In this air cutter the piston carries a hardened hollow cone that squeezes the tails of two jaws. Datum: the piston's back face, which rests on the cylinder's cap; distances are forward of it unless stated.
- The bore is 50 mm, anodised aluminium, and is squeezed slightly by an outside clamp. It steps down to 48 mm at 64.5 mm, which must stop the piston after 44.5 mm of travel.
- The seal is an O-ring of 2.5 mm cord.
- The cone has a rim 38.5 mm wide whose back face lies at 34 mm, a press band 34.06 mm wide and 8 mm long behind it, and a small end at the datum.
- At full travel the tails reach 6.6 mm behind the datum.
- The cap is hollow behind the datum, 42 mm wide and 12 mm deep.
- The return spring, 39.9 mm inside, presses at 20 mm with up to 127 N.
- Thrust is 1,180 N; 1,500 are needed a year.

The tails run right through the cone and out behind the datum, so a flat-backed piston would be hit. A hollow boss takes them instead. It is 34 mm wide and reaches 10.5 mm back into the cap, with its inner floor 8 mm behind the datum, 1.4 mm past the tails.

Two lands guide the piston, with the ring between them. They are 49.85 mm across; the 0.15 mm of play covers the coatings and the clamp's squeeze. The ring's gland is 2.15 mm deep, which presses the cord by 14%.

The front land ends at 20 mm, where it seats the spring, and its chamfer meets the bore's step. Ahead of it a 38.5 mm skirt centres the spring. The cone presses into a 34 mm socket, and its rim rests on the skirt's end, so the 1,180 N doesn't depend on the press fit.

It is turned from 6061-T6 and PTFE coated, so that it wears before the bore does.

CAD program (FreeCAD, mm):

```python
"""Piston 56. A cup with a spring skirt, two lands and a ring groove; the front land's chamfer meets the stop"""

import FreeCAD as App
import Part
from FreeCAD import Vector

LEAD = 0.5  # lead-in chamfers
STOP_STEP = 1  # the piston's own stop in the bore; it lies "reserve" past the shut jaws, for their flex and for regrinding
PISTON_GLAND = 2.15
PISTON_GROOVE_W = 3.3
PISTON_PLAY, PISTON_WALL = 0.15, 3.5  # the play outlasts both coats and the squeeze of the clamp
BOSS_GAP, PISTON_FLOOR = 1.5, 2.5
seam = 137
bore = 50
spigot_l = 12
cone_x, skirt_d, rim_l, band_d = 81, 38.5, 10, 34
lands_l, boss_d, well_d = 20, 34, 28

piston_x = seam - spigot_l  # the piston's back, at rest on the cap
boss_l = spigot_l - BOSS_GAP


def piston_outlines():
    """Outside and inside of the piston from its mouth back, as (x, radius); x = 0 is the face that rests on the cap."""
    mouth, land, band = cone_x + rim_l - piston_x, (bore - PISTON_PLAY) / 2, band_d / 2
    groove_front, groove_back = (-lands_l - PISTON_GROOVE_W) / 2, (-lands_l + PISTON_GROOVE_W) / 2
    groove_floor = bore / 2 - PISTON_GLAND
    outside = [
        (mouth, skirt_d / 2), (-lands_l, skirt_d / 2), (-lands_l, land - STOP_STEP), (STOP_STEP - lands_l, land),
        (groove_front, land), (groove_front, groove_floor), (groove_back, groove_floor), (groove_back, land),
        (-LEAD, land), (0, land - LEAD),
        (0, boss_d / 2), (boss_l - LEAD, boss_d / 2), (boss_l, boss_d / 2 - LEAD),
    ]
    inside = [
        (mouth, band + LEAD), (mouth + LEAD, band), (-PISTON_WALL, band),
        (-PISTON_WALL, well_d / 2), (boss_l - PISTON_FLOOR, well_d / 2),
    ]
    return outside, inside


outside, inside = piston_outlines()
points = [*outside, (boss_l, 0), (boss_l - PISTON_FLOOR, 0), *inside[::-1]]
section = Part.Face(Part.makePolygon([Vector(x, r, 0) for x, r in points + points[:1]]))
piston = section.revolve(Vector(0, 0, 0), Vector(1, 0, 0), 360)

result = piston
Part.show(result)
```
